Between a servo motor's rear bracket and its power receptacle stands a spacer that shelters the soldered joints from oil and coolant. Measured up from the bracket's flat seat, which has a 32 mm opening and four M3 threads on a 31.8 mm square, it carries a receptacle with a 41 mm square flange 3.5 mm thick, a 31 mm round back and solder cups reaching 12 mm below the flange, which lies on a 0.8 mm gasket; the cups must end above the seat so that four 2.6 mm leads can spread. The same four M3 × 25 screws hold receptacle and spacer, the receptacle's shell must be earthed through them, and 20,000 are needed each year.

This is a short square tube that must be earthed, seal at both ends and cost little at 20,000 a year, so I die-cast it in A380 and machine only the two end faces.

It is 15 mm high. With the gasket, the cups then end 15 + 0.8 − 12 = 3.8 mm above the seat. The M3 × 25 screws still reach 25 − 3.5 − 0.8 − 15 = 5.7 mm into the bracket, allowing for the receptacle's 3.5 mm flange.

The outside is about 42 mm square, so the gasket is supported to its edge. The bore tapers from 36 mm to about 34.6 mm, which clears the receptacle's back and releases the core. Screw holes are cored from both ends and narrow to about 3.5 mm in the middle. They need no drilling and leave about 2.3 mm of metal beside the bore. The base stands on bare metal, which earths it, and a thin film of flange sealant keeps oil and coolant out of that joint. The screws earth the receptacle past its rubber gasket. Their threads open into the motor, so they are set with thread lock, which seals them.

The model, in OpenSCAD:

```openscad
// Large terminal box.

$fn = 96;

STOCK = 0.5;    // on the machined faces of castings
CLEAR_3 = 3.4;  // clearance hole for M3

pitch = 31.8;
panel = 32;
box = 15;
box_w = 41.8;
corner_r = 2.5;
top = box + STOCK;

// Degrees of draft on an aluminium die casting's wall of that depth.
function draft(depth, inside = false) =
    ceil(570 / ((inside ? 6 : 12) * sqrt(abs(depth)))) / 10;

// A rounded square of width w at z0, drawn up to z1 and narrowing by taper.
module rounded_prism(w, radius, z0, z1, taper) {
    height = z1 - z0;
    hull()
        for (x = [-1, 1], y = [-1, 1])
            translate([x * (w / 2 - radius), y * (w / 2 - radius), z0])
                cylinder(r1 = radius, r2 = radius - height * tan(taper), h = height);
}

// A round of diameter d at z0, drawn up to z1 and narrowing by taper.
module rod(d, z0, z1, taper = 0) {
    height = z1 - z0;
    translate([0, 0, z0])
        cylinder(r1 = d / 2, r2 = d / 2 - height * tan(taper), h = height);
}

// A cored screw hole, narrowing from both ends to the middle.
module screw_hole() {
    r = (CLEAR_3 + 1.1) / 2;
    depth = box / 2 + STOCK;
    waist = r - depth * tan(draft(depth, true));
    rotate_extrude()
        polygon([[0, -STOCK], [r, -STOCK], [waist, box / 2], [r, top], [0, top]]);
}

// z = 0 stands on the motor; y runs toward its flange.
difference() {
    intersection() {
        rounded_prism(box_w + 0.4, corner_r, -STOCK, top, draft(box));
        rod(2 * box_w, 0, box);
    }
    rod(panel + 4, -STOCK, top, draft(box, true));
    for (x = [-1, 1], y = [-1, 1])
        translate([x * pitch / 2, y * pitch / 2, 0])
            screw_hole();
}
```
